The last piece of a six-axis robot carries the gripper, and fitters change grippers often.

Reducer side (datum: the carrier's output face):
- carrier 104 mm across, standing 8 out of its case, to be centred on its rim
- six M10 threads, 20 deep, on a 76 circle at 30 degrees and every 60
- a 10 mm dowel at 0 degrees on a 66 circle, standing out 10
- a 20 mm bore open to grease, with an O-ring of 40 mm bore in the face round it

Gripper side:
- face 20 mm from the datum
- pilot 50 H7
- six M10 on a 125 circle and six on 92, from 0 degrees
- two 10 H7 dowel holes on the 125 circle at 90 and 270 degrees

Load: 130 kg centred 300 mm ahead and 150 aside, and 700 N m peak about the axis. Keep it within 160 mm across. Dusty hall, indoors. Yearly need: 300.

Gripper screws go in and out for years, so the threads should be steel. I turn the flange from C45 bar, drill, tap and ream it on the mill, and blacken it, which hardly changes the fits.

It is 142 mm across, which leaves 3.5 mm outside the threads on the 125 circle. A rim 5 deep fits over the carrier and centres it. The dowel only sets the angle, so it enters a slot that points at the axis.

The centre stays solid, 12 mm thick, between the carrier and the 8 mm deep pilot. That closes the grease bore against the O-ring. All tool threads are blind: 15 deep on the outer circle and 13 on the inner, where only 20 mm of metal stands over the carrier.

The carrier screws are sunk below the tool face, with 9 mm of metal under their heads. Six M10 at 45 kN hold 6 × 45 × 0.15 × 0.038 = 1.5 kN m by friction, twice the peak.

The model, in CadQuery:

```python
"""Tool flange. z points to the gripper; z = 0 is the rim's free end, so the carrier's output face lies at z = 5."""

import cadquery as cq

FLANGE_REACH = 200
LEAD_IN = 0.5
PITCH = {10: 1.5}
CLEARANCE = {10: 11}
DOWEL_D, DOWEL_LONG = 10, 20  # ISO 8734
DOWEL_DEEP, DOWEL_SLOT = DOWEL_LONG / 2 + 1, (DOWEL_D + 1, DOWEL_D + 0.03, 3.5)  # the slot: long, wide (F8) and corner
PILOT = 5
R6_CARRIER, R6_BOLT_CIRCLE, R6_DOWEL_CIRCLE = 104, 76, 66

J6_OUTPUT = 180
TOOL_D, TOOL_CIRCLES, TOOL_PILOT, TOOL_BOLT_Z = 142, (125, 92), 50, 14
TOOL_HIGH = FLANGE_REACH - J6_OUTPUT + PILOT

# Turned piece, with a chamfer on each square outer corner
flange = (
    cq.Workplane("XY")
    .circle(TOOL_D / 2)
    .extrude(TOOL_HIGH)
    .faces("<Z").workplane(origin=(0, 0, 0))
    .hole(R6_CARRIER, PILOT)
    .faces(">Z").workplane(origin=(0, 0, 0))
    .hole(TOOL_PILOT, 8)
    .faces("<Z or >Z").edges()
    .chamfer(LEAD_IN)
)

# Carrier holes and their counterbores
flange = (
    flange.faces(">Z").workplane(origin=(0, 0, 0))
    .polarArray(R6_BOLT_CIRCLE / 2, 30, 360, 6)
    .cboreHole(CLEARANCE[10], 18, TOOL_HIGH - TOOL_BOLT_Z)
)

# Tool threads, each with its deeper core hole
for circle, deep in zip(TOOL_CIRCLES, (15, 13)):
    flange = (
        flange.faces(">Z").workplane(origin=(0, 0, 0))
        .polarArray(circle / 2, 0, 360, 6)
        .cboreHole(10 - PITCH[10], 10, deep, deep + 2 * PITCH[10])
    )

# Tool dowel holes, drilled and reamed
flange = (
    flange.faces(">Z").workplane(origin=(0, 0, 0))
    .polarArray(TOOL_CIRCLES[0] / 2, 90, 360, 2)
    .cboreHole(DOWEL_D - 0.2, DOWEL_D, 12, 13)
)

# A pilot centres the piece and the dowel only clocks it, so the dowel's free end lies in a slot that points at the axis.
long, wide, corner = DOWEL_SLOT
dowel_slot = (
    cq.Workplane("XY", origin=(R6_DOWEL_CIRCLE / 2, 0, PILOT))
    .box(long, wide, DOWEL_DEEP, centered=(True, True, False))
    .edges("|Z")
    .fillet(corner)
)

result = flange.cut(dowel_slot)
```
